In a clamp that holds a robot to an overhead wire, this part slides toward the wire and presses a brake pad on it. Distances run from the wire's axis along the slide, heights from the rail's mounting face; the wire runs square to that face. It is screwed to a rail slider, 16 high, by four M3 on a 25 mm square centred at 92.5. A leadscrew nut, with a 10.2 mm body, a 22 mm flange and two M3 screws 16 apart across the slide, pushes it at height 50 with 2,000 N. The 8 mm screw ends at 53 with the pad 3 mm off the wire, and the part backs off by 36 from there. The pad's back lies at 16, and its two lugs grip something 20 high; two M3 through the upper lug, at 20.5 and 17 apart, hold it. Two 5 mm guide pins of a sprung roller slide through it at height 27.5, 14 apart. The clamp's frame passes 17 to one side. The pad also brings up to 500 N along the wire. It works outdoors; 80 are made yearly.

The push comes at height 50 and the slider is at 16, so the part is an angle: a base on the slider, an upright wall for the nut, and a post from the wall to the pad. The post lies in line with the screw, so the 2,000 N only compress it, at about 5 MPa.

The post is bored through at 10.3 mm. When the carriage backs off 36 mm, the screw's end runs into it and stops 1 mm short of the pad.

The 500 N along the wire bend the 6.5 mm base at the front slider screws: 500 × 71.5 mm over 177 mm³ is 202 MPa. 6061-T6 yields at 276, so it is milled from that. The wall is 13 mm thick and gives the guide pins their length. At 32 mm wide, the carriage passes the clamp's frame with 1 mm to spare.

CAD program (CadQuery, mm):

```python
"""Carriage."""

import math
import cadquery as cq

PITCH = {2: 0.4, 2.5: 0.45, 3: 0.5, 4: 0.7, 5: 0.8, 6: 1.0, 10: 1.5}
CLEAR = {2: 2.4, 2.5: 2.9, 3: 3.4, 4: 4.5, 5: 5.5, 6: 6.6, 10: 11}
WIRE_D = 14
PAD = (24, 32)
PAD_T = 6
PAD_SEAT, PAD_LUG, PAD_SCREWS = 20, 9, (-8.5, 8.5)  # the pad's two lugs straddle the carriage's post, which is this thick
CLAMP_SHUT = 3
PAD_AT = WIRE_D / 2 + CLAMP_SHUT
GUIDE_D = 5
GUIDE_PITCH = 14
CARRIAGE_W, CARRIAGE_WALL, CARRIAGE_END, CARRIAGE_BASE, ROLLER_H, SCREW_H = 32, (56, 69), 110, 6.5, 27.5, 50
SLIDER = (59, 32, 16)
SLIDER_HOLES = 25
SLIDER_AT = 92.5
NUT_BODY = 10.2
NUT_SCREWS = (-8, 8)


def tapped_hole(d, depth):
    """A blind thread of this depth, and the tap drill's hole two pitches deeper."""
    core, drilled = (d - PITCH[d]) / 2, depth + 2 * PITCH[d]
    corners = [(0, 0), (d / 2, 0), (d / 2, -depth), (core, -depth), (core, -drilled), (0, -drilled - core / math.tan(math.radians(59)))]
    return cq.Workplane("XZ").polyline(corners).close().revolve(360, (0, 0), (0, 1)).val()


def tapped_holes(plane, points, d, depth):
    """Tapped holes at points of a workplane, going down from it."""
    hole = tapped_hole(d, depth)
    return plane.pushPoints(points).eachpoint(lambda loc: hole.moved(loc), True)


def make_carriage():
    """Its wall guides the sprung roller's pins and carries the nut; its post carries the brake pad."""
    (face, back), low, post = CARRIAGE_WALL, SLIDER[2], PAD_AT + PAD_T
    carriage = (
        cq.Workplane("XZ")
        .polyline([(face, low), (CARRIAGE_END, low), (CARRIAGE_END, low + CARRIAGE_BASE), (back, low + CARRIAGE_BASE), (back, SCREW_H + 12), (face, SCREW_H + 12)])
        .close()
        .extrude(CARRIAGE_W / 2, both=True)
    )
    carriage = carriage.union(
        cq.Workplane("XY", origin=(post, 0, SCREW_H)).box(face - post, PAD[0], PAD_SEAT, centered=(False, True, True))
    )

    wall = cq.Workplane("YZ", origin=(back, 0, 0))
    carriage = (
        carriage.copyWorkplane(wall)
        .pushPoints([(side * GUIDE_PITCH / 2, ROLLER_H) for side in (-1, 1)])
        .hole(GUIDE_D + 0.1, back - face)
    )
    carriage = carriage.copyWorkplane(wall).pushPoints([(0, SCREW_H)]).hole(NUT_BODY + 0.1, back - post)

    seat = cq.Workplane("XY", origin=(post + PAD_LUG / 2, 0, SCREW_H + PAD_SEAT / 2))
    carriage = carriage.cut(tapped_holes(seat, [(0, y) for y in PAD_SCREWS], 3, 7))
    carriage = carriage.cut(tapped_holes(wall, [(y, SCREW_H) for y in NUT_SCREWS], 3, 7.5))

    return (
        carriage.copyWorkplane(cq.Workplane("XY", origin=(SLIDER_AT, 0, low + CARRIAGE_BASE)))
        .rarray(SLIDER_HOLES, SLIDER_HOLES, 2, 2)
        .hole(CLEAR[3], CARRIAGE_BASE)
    )


result = make_carriage()
```
